A cable manager for 19-inch racks needs the part that carries all the others and bolts to the rack: 482.6 mm wide, at most 88.9 mm high, with M6 screws on 465.1 × 76.2 mm centres. Over each long edge slides a moulded row of cord fingers, its groove cut to suit; measured from mid-length, its saddles must sit flush with the edge, 6 mm deep with 1 mm root radii, 13 mm wide at ±22.2 mm and 21.2 mm wide at 18.1 mm either side of ±88.9 and ±177.8 mm, where 9.5 mm wide tongues catch 8.5 mm inside the edge and need room to 14 mm. Cords load the lower row with 50 N, 45 mm out, where twist may cost 0.5 mm; plugs 15 mm across pass to the rear, cage nuts (9.5 mm square), ties and M5 joining screws need holes, and 20,000 are made yearly.

Twist sets the thickness. The cords' moment is 50 × 45 = 2,250 N mm, and the weakest section is two 19.9 mm strips. In 2.5 mm steel the fingers drop at most 0.36 mm at 45 mm; in 2 mm they would drop 0.7 mm and miss the limit. So it is a flat DC01 plate, 88.1 mm high, punched in a progressive die, deburred and powder coated.

The edges have notches 6.9 mm deep, to clear the saddles' root radii. The two middle notches have 0.5 mm of play each side and locate the row; the others have 0.8 mm, so they never fight them. Windows of 11.5 × 8 mm take the tongues. Corner radii of 1.25 mm leave 2.9 mm of metal between notch and window, more than the sheet's thickness, as punching wants.

Three 76 × 34.5 mm obrounds pass the plugs. Square holes of 9.5 and 12.7 mm take cage nuts and ties, and 5.3 mm holes the M5 screws.

The part in FreeCAD (millimetres):

```python
"""Back panel."""

import FreeCAD as App
import Part
from FreeCAD import Vector

COAT = 0.1
U = 44.45
WIDTH, HEIGHT = 482.6, 88.1
EAR_PITCH, EAR_SLOT = (465.1, 76.2), (10, 8)
PANEL_T = 2.5  # it alone carries the fingers' moment to the ears
PUNCH_R = PANEL_T / 2  # in all punched corners
PASS_SIZE, PASS_PITCH = (76, 34.5), 124  # three cable pass-throughs
SQUARES = {12.7: 65.5, 9.5: 49.5}  # side: distance outboard of a pass-through; 9.5 is a rack's cage nut hole
JOIN_D, JOIN_X = 5.3, 214.5  # for M5 screws and spacers, when two units stand back to back
WINDOW, WINDOW_DEPTH = (11.5, 8), 8.5  # for the latches
LOCATING_PLAY, NOTCH_PLAY = 0.5, 0.8  # the edge is notched for each saddle; the middle two locate the comb
FINGER_X = [(i - 4.5) * U for i in range(10)]
LATCH_X = [-4 * U, -2 * U, 2 * U, 4 * U]
SADDLE_W, OPENING_W = 13, 15  # a saddle over the panel's edge; the opening between two at a latch
SADDLE_DEPTH = 6
GROOVE_R = 1
WINDOW_Z = HEIGHT / 2 - WINDOW_DEPTH - WINDOW[1] / 2
NOTCH_DEPTH = SADDLE_DEPTH + GROOVE_R - COAT
HALF_SADDLE = (U + SADDLE_W - OPENING_W) / 2
NOTCHES = [(x + side * (OPENING_W + HALF_SADDLE) / 2, HALF_SADDLE + 2 * NOTCH_PLAY) for x in LATCH_X for side in (-1, 1)]
NOTCHES += [(x, SADDLE_W + 2 * LOCATING_PLAY) for x in FINGER_X[4:6]]


def plate(x, z, width, height):
    return Part.makeBox(width, PANEL_T, height, Vector(x - width / 2, 0, z - height / 2))


def round_corners(shape):
    edges = [e for e in shape.Edges if e.BoundBox.YLength > PANEL_T / 2]
    return shape.makeFillet(PUNCH_R, edges)


def rounded_punches(points, width, height):
    return [round_corners(plate(x, z, width, height)) for x, z in points]


def slot(x, z, length, width):
    r = width / 2
    left, right = x - (length - width) / 2, x + (length - width) / 2
    a, b = Vector(right, 0, z - r), Vector(right, 0, z + r)
    c, d = Vector(left, 0, z + r), Vector(left, 0, z - r)
    outline = [
        Part.Arc(a, Vector(right + r, 0, z), b),
        Part.LineSegment(b, c),
        Part.Arc(c, Vector(left - r, 0, z), d),
        Part.LineSegment(d, a),
    ]
    wire = Part.Wire([curve.toShape() for curve in outline])
    return Part.Face(wire).extrude(Vector(0, PANEL_T, 0))


panel = plate(0, 0, WIDTH, HEIGHT)
panel = panel.cut([plate(x, z, width, 2 * NOTCH_DEPTH) for x, width in NOTCHES for z in (HEIGHT / 2, -HEIGHT / 2)])
panel = round_corners(panel)

punches = [slot(i * EAR_PITCH[0] / 2, j * EAR_PITCH[1] / 2, *EAR_SLOT) for i in (-1, 1) for j in (-1, 1)]
punches += [slot(x, 0, *PASS_SIZE) for x in (-PASS_PITCH, 0, PASS_PITCH)]
punches += [Part.makeCylinder(JOIN_D / 2, PANEL_T, Vector(x, 0, 0), Vector(0, 1, 0)) for x in (-JOIN_X, JOIN_X)]

for side, x in SQUARES.items():
    points = [(x, 0), (-x, 0), (x + PASS_PITCH, 0), (-x - PASS_PITCH, 0)]
    punches += rounded_punches(points, side, side)
punches += rounded_punches([(x, z) for x in LATCH_X for z in (WINDOW_Z, -WINDOW_Z)], *WINDOW)

result = panel.cut(punches)
Part.show(result)
```
